- Fixed internal gear of a 50:1 strain wave reducer. 5,000 a year.
- Datum: the gear axis, and the top face of the bearing ring it sits on (z = 0).
- Mating gear: 100 teeth, module 0.5, 25°, profile shift -0.75, each 0.3 mm thinner than standard for that shift; 49.4 mm over the tips, from z = -3 to +2.3. It slides in round from below. A cam then raises its teeth at two opposite places, by 0.32 mm at the lower end and 0.48 mm at the top.
- Bearing ring: bore 52 mm (+0.01/0), which must centre this gear. An O-ring in the bore at z = -1.3 seals against it.
- Host: 62 mm H7 recess. M2.5 bolts on 56.5 mm, at every 30° from 0° and at 75°, 165°, 255° and 345°. Those at 90° and 270° are the reducer's own; the other fourteen carry the torque.
- Room above: to z = +5.5, including the heads of the reducer's own two bolts, which stand 2.5 mm high on this gear.
- Momentary torque 70 N m. Greased, indoors.

A two-lobed wave and 50:1 call for two teeth more than the mating gear, so this one has 102. Its tips stand on 49.5 mm, 0.05 mm clear of the round gear all round; the raised teeth then reach 0.43 mm deep at the top. The flanks are crowned, most at the tips, so that loaded teeth enter freely.

I turn it from tempered 42CrMo4 tube and broach the teeth right through, so no heat treatment follows to distort them. The spigot, 51.995 mm across and 3 mm long, is ground true to the teeth. Only 0.65 mm of steel lies behind the tooth roots there, and the bearing ring backs it up.

The flange is 3 mm thick and 62 mm h7 outside. Its sixteen holes are 2.9 mm. Friction holds the torque if each of the fourteen bolts clamps with 70/(14 × 0.12 × 0.02825) = 1.5 kN.

CAD program (CadQuery, mm):

```python
"""Circular spline. The top face of the bearing ring, z = 0 in the brief, is at z = 18 here."""

import math
import cadquery as cq

inner_top = 18
spline_top = 21
edge = 0.3
lead_in = 0.3
fixed_circle = 56.5
fixed_angles = sorted([*range(0, 360, 30), *range(75, 360, 90)])
fixed_hole_d = 2.9
fixed_sink_d = 3.4
module = 0.5
pressure_angle = 25
flex_teeth = 100
spline_teeth = 102
tooth_height = 0.7
tooth_thinning = 0.3
tip_clearance = 0.15
teeth_bottom = 15
wave_outer_d = 47
flex_bore_r = wave_outer_d / 2
flex_rim = 0.5
flex_root_r = flex_bore_r + flex_rim
flex_tip_r = flex_root_r + tooth_height
pilot_play = 0.005
spline_d = 62
spline_edge = 0.4
spigot_d = 52
spline_shift = -0.78
spline_crown = (0.16, 0.03)  # at tip and root
spline_root_r = flex_tip_r + module + tip_clearance
tip_gap = 0.05  # the flexspline slides in while it is round
spline_tip_r = flex_tip_r + tip_gap
spline_mouth_r = 25.5
spline_mouth_depth = 0.5
fixed_angle = 22
output_angle = 105
wave_angle = 45


def polar(r, angle):
    return r * math.cos(math.radians(angle)), r * math.sin(math.radians(angle))


def bolt_circle(d, angles):
    return [polar(d / 2, angle) for angle in angles]


def teeth_points(count, shift, low_r, high_r, first_angle, crown=(0, 0)):
    """For each tooth (or gap of an inner gear), counterclockwise: foot, middle and top of one involute flank, and back down the other.
    crown widens a gap at its foot and top."""
    alpha = math.radians(pressure_angle)
    base_r = module * count / 2 * math.cos(alpha)
    at_base = (math.pi / 2 + 2 * shift * math.tan(alpha) - tooth_thinning / module) / count + math.tan(alpha) - alpha
    flank = []
    for r, relief in ((low_r, crown[0]), ((low_r + high_r) / 2, 0), (high_r, crown[1])):
        roll = math.acos(base_r / r)
        flank.append((r, math.degrees(at_base - math.tan(roll) + roll + relief / r)))
    tooth = [(r, -half) for r, half in flank] + flank[::-1]
    return [[polar(r, first_angle + 360 * k / count + half) for r, half in tooth] for k in range(count)]


def toothed(teeth, z):
    """The closed outline of a set of teeth."""
    outline = cq.Workplane("XY", origin=(0, 0, z)).moveTo(*teeth[0][0])
    for tooth, following in zip(teeth, teeth[1:] + teeth[:1]):
        outline = (outline.threePointArc(tooth[1], tooth[2]).lineTo(*tooth[3])
                   .threePointArc(tooth[4], tooth[5]).lineTo(*following[0]))
    return outline.close()


spline_phase = wave_angle - fixed_angle + (output_angle - wave_angle) * flex_teeth / spline_teeth


def spline_gaps():
    return teeth_points(spline_teeth, spline_shift, spline_tip_r - tip_clearance, spline_root_r, spline_phase, spline_crown)


r, spigot_r = spline_d / 2, (spigot_d - pilot_play) / 2
part = (
    cq.Workplane("XZ")
    .polyline([(spline_tip_r + lead_in, teeth_bottom), (spigot_r - lead_in, teeth_bottom), (spigot_r, teeth_bottom + lead_in), (spigot_r, inner_top),
               (r - edge, inner_top), (r, inner_top + edge), (r, spline_top - spline_edge), (r - spline_edge, spline_top),
               (spline_mouth_r, spline_top), (spline_tip_r, spline_top - spline_mouth_depth), (spline_tip_r, teeth_bottom + lead_in)])
    .close()
    .revolve(360, (0, 0, 0), (0, 1, 0))
    .copyWorkplane(cq.Workplane("XY", origin=(0, 0, spline_top)))
    .pushPoints(bolt_circle(fixed_circle, fixed_angles))
    .cskHole(fixed_hole_d, fixed_sink_d, 90, depth=spline_top - inner_top)
)
gaps = toothed(spline_gaps(), teeth_bottom).extrude(spline_top - teeth_bottom)

result = part.cut(gaps)
```
